The scrubbing deck of a floor robot hangs on parallel links, two on each side, and must stay level as it goes up and down.

What the link must fit and bear:
- Pins: 8 mm, one on the frame and one on the deck, 115 mm between their axes.
- Each pin carries a flanged plain bush, 8 × 10 × 8 mm with a 1 mm flange, to be pressed into the link.
- Between a pin's head and the bracket there are 10 mm for link and flange, with some play.
- The next link runs parallel, 40 mm above or below.
- Travel: 25 mm up from the working height and 7 mm below it.
- If the deck catches on one side, a link takes up to 1.4 kN along its length.
- All links of a robot must match closely in length.
- Spray and detergent; 1,200 a year.

Four links keep a deck level only if their hole centres agree. The outline is laser cut from 8 mm aluminium plate, and both bush seats are then drilled and reamed to 10 mm in one jig, which sets the 115 mm alike for all.

The plate is 8 mm thick because the bush is 8 mm long. With its flange that makes 9 mm and leaves 1 mm of play between pin head and bracket.

The link is 18 mm wide with round ends, so 4 mm of metal surrounds each bush. At the hole, 1,400 / ((18 - 10) × 8) = 22 MPa, far below what 6061-T6 stands. There are about 22 mm to the next link.

Bare aluminium stands the spray as long as the detergent is roughly neutral. Alkaline floor cleaners, above about pH 9, eat it, so the robot's manual must rule them out. The link is flat and the same from both faces, so it fits at all four places.

The model, in FreeCAD:

```python
"""Lift link."""

import FreeCAD as App
import Part
from FreeCAD import Vector

UP = Vector(0, 0, 1)
LINK_L = 115


def rounds(d, starts, way, length):
    """Round bosses or holes that run from each start along one way."""
    return [Part.makeCylinder(d / 2, length, start, way) for start in starts]


LINK_W, LINK_T = 18, 8

r = LINK_W / 2
z = -LINK_T / 2
a, b = Vector(0, -r, z), Vector(LINK_L, -r, z)
c, d = Vector(LINK_L, r, z), Vector(0, r, z)
outline = Part.Wire([
    Part.LineSegment(a, b).toShape(),
    Part.Arc(b, Vector(LINK_L + r, 0, z), c).toShape(),
    Part.LineSegment(c, d).toShape(),
    Part.Arc(d, Vector(-r, 0, z), a).toShape(),
])
link = Part.Face(outline).extrude(UP * LINK_T)
link = link.cut(rounds(10, [Vector(x, 0, -LINK_T / 2) for x in (0, LINK_L)], UP, LINK_T))

result = link
Part.show(result)
```
